Design the deck that holds a hopping robot's battery. Datum: the top plane of its three columns, at the body's centre, z up. The columns are 9 mm wide, 62 mm out at 90, 210 and 330 degrees, and take 2.9 mm tapping screws.

The 0.5 kg battery drops in from above. It is six-sided and 71 mm high, with flats 33 mm out towards the columns and 46 mm out between them. A rib, 3 mm wide and 2 mm proud, starts 8 mm above its base at x = 18 on the +y flat. Its plug points down at (0, -41.2). The socket there, 15.5 x 5.2 x 8 mm with 20.5 mm ears, must float 0.5 mm sideways against a keeper screwed on at x = ±14.

The battery's strap takes M3 screws at y = -52 and 41, level with the battery's top. A circuit board hangs from (±44, ±31), 6 mm below the datum. Landings reach 25 g. We need two a year.

Well, posts and bosses point both up and down, and I need only two a year, so I sinter the deck in PA12 and pay for no tool.

The well is 18 mm deep with 2 mm walls and 0.3 mm of play. Above it a flare, 8 mm high, opens up to 3 mm further on each side, so the battery finds its way in by hand. A 4.6 mm slit takes the rib, and the battery fits one way only.

At 25 g the battery pushes with 123 N, or 41 N a column. The 3 mm floor reaches each column by a 12 mm wide arm. Alone, that arm would see 41 x 26.7 / 18 mm³ = 61 MPa at the well's wall, too much for PA12, so a 3 mm gusset stands on each.

Two 9 mm posts rise to the battery's top and take brass inserts for the strap. The socket sits in a collar with 0.5 mm of play all round. Short bosses underneath carry keeper and board.

CAD program (build123d, mm):

```python
"""Carrier deck. The flared well that the battery drops into, with two posts for its strap and bosses for the board below."""

import math
from collections import namedtuple
from build123d import *

LEGS = {"left": 210, "right": 330, "back": 90}
THIRDS = (0, 120, 240)  # front, back right and back left side
COS30 = math.cos(math.radians(30))
COLUMN_R = 62
DECK_Z, DECK_T, WELL_H, WELL_PLAY, WELL_WALL, WELL_FLARE = 17, 3, 18, 0.3, 2, (3, 8)
BOARD_HOLES = (88, 62)
BOARD_Z = 11
PACK_LONG = 33
PACK_SHORT = 46
PACK_H = 71
KEY, KEY_X, KEY_Z = (3, 2, 20), 18, 8  # a rib on the pack's back, so that it goes in one way only
PLUG = (15.5, 5.2, 8)
PLUG_Y = -41.2
SOCKET_EARS = (20.5, 2)
SOCKET_FLOAT = (0.5, 0.1)
KEEPER_SCREW_X = 14
STRAP_SCREW_Y = (-52, 41)
Bore = namedtuple("Bore", "at way d depth tap threaded sink", defaults=(0, 0, 0))
UP, DOWN = (0, 0, 1), (0, 0, -1)
BASE = (Align.CENTER, Align.CENTER, Align.MIN)


def polar(r, angle, z=0):
    return (r * math.cos(math.radians(angle)), r * math.sin(math.radians(angle)), z)


def turn(angle, point):
    return tuple(Vector(point).rotate(Axis.Z, angle))


def drill(holes):
    """Cuts a list of holes into the part that is being built."""
    cutters = []
    for h in holes:
        wide, start = (h.tap or h.d) / 2, Plane(h.at, z_dir=h.way)
        mouth = [(h.sink / 2, 0), (wide, h.sink / 2 - wide)] if h.sink else [(wide, 0)]
        step = [(wide, h.threaded), (h.d / 2, h.threaded)] if 0 < h.threaded < h.depth else []
        side = [(0, 0), *mouth, *step, (h.d / 2 if step else wide, h.depth), (0, h.depth)]
        cutters.append(start * Solid.revolve(Face(Wire.make_polygon([(r, 0, z) for r, z in side])), 360, Axis.Z))
    add(cutters, mode=Mode.SUBTRACT)


def outline(points, plane=Plane.XY, radius=0):
    with BuildSketch(plane) as sketch:
        Polygon(*points, align=None)
        if radius:
            fillet(sketch.vertices(), radius)
    return sketch.sketch


def six_sides(to_corner, to_side, radius, z=0):
    """A triangle with its tips cut off: three flats face the body's corners, three its sides."""
    half = (2 * to_corner - to_side) / (2 * COS30)
    return outline([turn(a, (x, -to_side, 0))[:2] for a in THIRDS for x in (-half, half)], Plane.XY.offset(z), radius)


def both(xs):
    return [s * x for x in xs for s in (-1, 1)]


COLUMNS = [polar(COLUMN_R, a)[:2] for a in LEGS.values()]
BOARD_SCREWS = [(x, y) for x in both([BOARD_HOLES[0] / 2]) for y in both([BOARD_HOLES[1] / 2])]
KEEPER_SCREWS = [(x, PLUG_Y) for x in both([KEEPER_SCREW_X])]
KEEPER_Z = DECK_T - PLUG[2] - SOCKET_FLOAT[1]  # on the deck


def plug_seat(z, height, play):
    """Adds a collar for half of the battery's connector to the part that is being built."""
    for more, mode in ((2 * play + 2.8, Mode.ADD), (2 * play, Mode.SUBTRACT)):
        with Locations((0, PLUG_Y, z)):
            Box(PLUG[0] + more, PLUG[1] + more, height, align=BASE, mode=mode)


def round_pack(more, z=0):
    """The pack's outline, made larger all round."""
    return six_sides(PACK_LONG + more, PACK_SHORT + more, 3 + more, z)


rim, mouth = DECK_T + WELL_H, DECK_T + WELL_H + WELL_FLARE[1]
with BuildPart() as deck:
    extrude(round_pack(WELL_PLAY + WELL_WALL), rim)
    loft([round_pack(WELL_PLAY + WELL_WALL, rim), round_pack(WELL_PLAY + WELL_FLARE[0] + 1.2, mouth)])
    loft([round_pack(WELL_PLAY, rim), round_pack(WELL_PLAY + WELL_FLARE[0], mouth)], mode=Mode.SUBTRACT)
    with BuildSketch():
        for x, y in COLUMNS + BOARD_SCREWS:
            SlotCenterPoint((x * 0.75, y * 0.75), (x, y), 12)
    extrude(amount=DECK_T)
    for angle in LEGS.values():
        gusset = outline([(PACK_LONG, DECK_T), (COLUMN_R - 4, DECK_T), (PACK_LONG, rim - 2)], Plane.XZ.rotated((0, 0, angle)))
        extrude(gusset, DECK_T / 2, both=True)
    with Locations([(0, y) for y in STRAP_SCREW_Y]):
        Cylinder(4.5, DECK_T + PACK_H, align=BASE)
    extrude(round_pack(WELL_PLAY, DECK_T), WELL_H, mode=Mode.SUBTRACT)
    with Locations((KEY_X, PACK_LONG, DECK_T + KEY_Z - 1)):  # the slit for the pack's key
        Box(KEY[0] + 1.6, 12, mouth, align=BASE, mode=Mode.SUBTRACT)
    for places, r, z in ((BOARD_SCREWS, 3, BOARD_Z - DECK_Z), (KEEPER_SCREWS, 2.8, KEEPER_Z)):
        with Locations([(x, y, z) for x, y in places]):
            Cylinder(r, -z, align=BASE)
        drill([Bore((x, y, z), UP, 1.7, 6.5) for x, y in places])
    over_ears = DECK_T - PLUG[2] + SOCKET_EARS[1]
    plug_seat(over_ears, DECK_T - over_ears, SOCKET_FLOAT[0])
    drill([Bore((x, y, 0), UP, 3.2, DECK_T) for x, y in COLUMNS] + [Bore((0, y, DECK_T + PACK_H), DOWN, 4, 7) for y in STRAP_SCREW_Y] + [Bore((0, 0, 0), UP, 36, DECK_T)])

result = deck.part
```
